Each arm of a toy drawing robot ends in a hand that the child poses for looks; it carries no load beyond shaking and small fingers. It turns on an M3 bolt, the datum, between two flat faces 2 mm apart on round ends of 6 mm radius, and an 8.5 mm pen stands 12 mm behind the bolt, parallel to the plane in which the hand turns. It may reach 35 mm from the bolt, and friction at the bolt must hold whatever pose it is given. The toy has three arms, so 300,000 a year are needed.

The bolt end is fixed by its neighbours: a flat eye 2 mm thick and 12 mm across, the same size as the ends that clamp it, so that the whole face gives friction. The 3.2 mm hole is chamfered on both sides for the bolt.

Beyond the clamping ends there is room for more body. The hand is an open C, 14 mm across and 4 mm thick, centred 21.5 mm from the bolt, so its tips reach about 28 mm. Its mouth widens outwards. Its edges are rounded by 0.3 mm for fingers, round the rim and on through the mouth; rounding the outer rim alone would leave the mouth's edges and the corners of the tips sharp, where fingers touch them too. Seen from above, the tips' corners have a radius of 0.6 mm, so that the 0.3 mm can run on round them. The neck is 8.8 mm wide and carries two cross ribs. The first starts 8.3 mm from the bolt, clear of the 6 mm ends as the claw turns.

It is moulded in ABS. The piece is symmetrical about its middle plane, so the mould parts there and needs no side core.

CAD program (FreeCAD, mm):

```python
"""Claw. An open C on a ribbed neck, its bolt on z."""

import math

import FreeCAD as App
import Part
from FreeCAD import Vector

EDGE = 0.3
LEAD_IN = 0.3
BOLT_HOLE = 3.2
CLAW_L = 21.5
CLAW_D, CLAW_BORE, CLAW_T = 14, 5.4, 4
CLAW_MOUTH = ((2, 1.3), (7.5, 3.3))
CLAW_TIP_R = 0.6  # more than EDGE, which runs on round the tips
CLAW_EYE_D, CLAW_NECK_W, CLAW_NECK_T = 12, 8.8, 2
CLAW_RIB_XS, CLAW_RIB_W, CLAW_RIB_L = (9.1, 12.2), 1.6, 9.4
TAPER = 1


def arc(a, b, c):
    return Part.Arc(a, b, c).toShape()


def line(a, b):
    return Part.LineSegment(a, b).toShape()


def unit(v):
    return v * (1 / v.Length)


def tapered(profile):
    """Loft a profile from mid-plane to both faces, drawn in by the taper."""
    inset = CLAW_T / 2 * math.tan(math.radians(TAPER))
    sections = []
    for z, d in ((-CLAW_T / 2, inset), (0, 0), (CLAW_T / 2, inset)):
        wire = Part.Wire(profile(d))
        wire.translate(Vector(0, 0, z))
        sections.append(wire)
    return Part.makeLoft(sections, True, True)


def rib_profile(inset):
    """A rounded rectangle about the origin."""
    x, y = CLAW_RIB_W / 2 - EDGE, CLAW_RIB_L / 2 - EDGE
    r = EDGE - inset
    corners = []
    for i, (sx, sy) in enumerate(((1, 1), (-1, 1), (-1, -1), (1, -1))):
        angles = [math.radians(90 * i + a) for a in (0, 45, 90)]
        corners.append([Vector(sx * x + r * math.cos(a), sy * y + r * math.sin(a), 0) for a in angles])
    edges = []
    for i, points in enumerate(corners):
        edges.append(arc(*points))
        edges.append(line(points[2], corners[(i + 1) % 4][0]))
    return edges


def claw_profile(inset):
    """The open C about the origin, its tips rounded."""
    start, end = [Vector(x, y, 0) for x, y in CLAW_MOUTH]
    along = unit(end - start)
    normal = Vector(-along.y, along.x, 0)
    outer_r, bore_r = CLAW_D / 2, CLAW_BORE / 2

    # centres of the tip rounds on the upper jaw
    h = normal.dot(start) + CLAW_TIP_R
    outer = normal * h + along * math.sqrt((outer_r - CLAW_TIP_R) ** 2 - h ** 2)
    inner = normal * h + along * math.sqrt((bore_r + CLAW_TIP_R) ** 2 - h ** 2)

    r = CLAW_TIP_R - inset
    upper = [
        unit(outer) * (outer_r - inset),
        outer + unit(unit(outer) - normal) * r,
        outer - normal * r,
        inner - normal * r,
        inner - unit(unit(inner) + normal) * r,
        unit(inner) * (bore_r + inset),
    ]
    lower = [Vector(p.x, -p.y, 0) for p in upper]
    return [
        arc(upper[0], Vector(inset - outer_r, 0, 0), lower[0]),
        arc(lower[0], lower[1], lower[2]),
        line(lower[2], lower[3]),
        arc(lower[3], lower[4], lower[5]),
        arc(lower[5], Vector(-bore_r - inset, 0, 0), upper[5]),
        arc(upper[5], upper[4], upper[3]),
        line(upper[3], upper[2]),
        arc(upper[2], upper[1], upper[0]),
    ]


base = Vector(0, 0, -CLAW_NECK_T / 2)
neck = Part.makeCylinder(CLAW_EYE_D / 2, CLAW_NECK_T, base)
neck = neck.fuse(Part.makeBox(CLAW_L - CLAW_BORE, CLAW_NECK_W, CLAW_NECK_T, Vector(0, -CLAW_NECK_W / 2, -CLAW_NECK_T / 2)))
neck = neck.cut(Part.makeCylinder(BOLT_HOLE / 2, CLAW_NECK_T, base)).removeSplitter()
neck = neck.makeChamfer(LEAD_IN, [
    e for e in neck.Edges
    if isinstance(e.Curve, Part.Circle) and e.Curve.Radius < BOLT_HOLE and abs(e.CenterOfMass.z) > LEAD_IN
])

rib = tapered(rib_profile)
ribs = [rib.translated(Vector(x, 0, 0)) for x in CLAW_RIB_XS]

jaws = tapered(claw_profile).translated(Vector(CLAW_L, 0, 0))
jaws = jaws.makeFillet(EDGE, [e for e in jaws.Edges if abs(e.CenterOfMass.z) > CLAW_T / 2 - 0.01])

claw = neck.multiFuse(ribs + [jaws]).removeSplitter()

result = claw
Part.show(result)
```
